On each side of a drone's 8 g pilot camera, this part joins the camera to an upright plate and lets the pilot set its tilt from level to 45° up with a hex key. Taking the tilt axis and the camera's flat side as datum, the camera has M2 threads on the axis and 6 mm behind it, for 6 mm long screws; the plate starts 1.5 mm outboard, is 5 mm thick, and has a 25 mm hole on the axis with a keyway 4 mm wide that reaches 13.9 mm out, 22.5° below the level rearward direction. In flight the camera pulls with less than 1 N, but the nose meets knocks and rain. The yearly need is 400.

One M2 screw is the pivot, and the second runs in a curved slot of 6 mm radius. The slot's ends stop the camera at 0 and 45°, and tightening both screws holds the angle by friction.

The floor lies against the camera and is 2 mm thick, which leaves 4 mm of each screw in the thread. A 27.5 mm flange, 1.5 mm thick, fills the space between camera and plate. The barrel is 24.6 mm across, 0.2 mm clear all round in its hole, and is bonded in.

A key 3.6 mm wide sets the slot's direction. Key and slot share one centreline, so the cup is symmetrical about it and the same piece fits left and right.

Powder-printed PA12 gives these thin walls and curved slots without a mould. The barrel wall is 1.2 mm, enough for so light a camera. Two arc windows open the floor on either side of the pivot.

CAD program (CadQuery, mm):

```python
"""Camera cup. Its floor lies against the camera, on z = 0; key and slot point along x."""

from math import cos, degrees, radians, sin
import cadquery as cq

M2_CLEAR = 2.4
LEAD_IN = 0.3
NOSE_GAP, NOSE_T = 22, 5
CUP_D = 25
CUP_PLAY, CUP_WALL, CUP_FLOOR, CUP_FLANGE_D, KEY_W, KEY_H = 0.2, 1.2, 2, 27.5, 4, 1.4
CUP_WINDOW_R, CUP_WINDOW_W, CUP_WINDOW_ARC = 7.5, 6, (80, 55)  # from, through
PILOT_W = 19
PILOT_LOCK_R = 6
PILOT_RANGE = 45


def polar(r, angle):
    return r * cos(radians(angle)), r * sin(radians(angle))


def arc_slot(r, start, arc, width):
    """Round-ended slot through the floor, along an arc about the origin."""
    inner, outer = r - width / 2, r + width / 2
    middle, end = start + arc / 2, start + arc
    return (
        cq.Workplane("XY")
        .moveTo(*polar(outer, start))
        .threePointArc(polar(outer, middle), polar(outer, end))
        .tangentArcPoint(polar(inner, end), relative=False)
        .threePointArc(polar(inner, middle), polar(inner, start))
        .tangentArcPoint(polar(outer, start), relative=False)
        .close()
        .extrude(CUP_FLOOR)
    )


flange = (NOSE_GAP - PILOT_W) / 2
radius = CUP_D / 2 - CUP_PLAY
height = flange + NOSE_T

key = (
    cq.Workplane("XY")
    .box(radius + KEY_H, KEY_W - 2 * CUP_PLAY, height, centered=(False, True, False))
    .edges("|Z and >X")
    .fillet(1)
)
cup = (
    cq.Workplane("XY")
    .circle(CUP_FLANGE_D / 2)
    .extrude(flange)
    .union(cq.Workplane("XY").circle(radius).extrude(height))
    .union(key)
    .faces(">Z")
    .edges()
    .chamfer(LEAD_IN)
)
cup = cup.cut(cq.Workplane("XY", origin=(0, 0, CUP_FLOOR)).circle(radius - CUP_WALL).extrude(NOSE_T))

sweep_angle = PILOT_RANGE - degrees((M2_CLEAR - 2) / PILOT_LOCK_R)
cup = cup.cut(cq.Workplane("XY").circle(M2_CLEAR / 2).extrude(CUP_FLOOR))
cup = cup.cut(arc_slot(PILOT_LOCK_R, -sweep_angle / 2, sweep_angle, M2_CLEAR))
for side in (1, -1):
    cup = cup.cut(
        arc_slot(CUP_WINDOW_R, side * CUP_WINDOW_ARC[0], side * CUP_WINDOW_ARC[1], CUP_WINDOW_W)
    )

result = cup
```
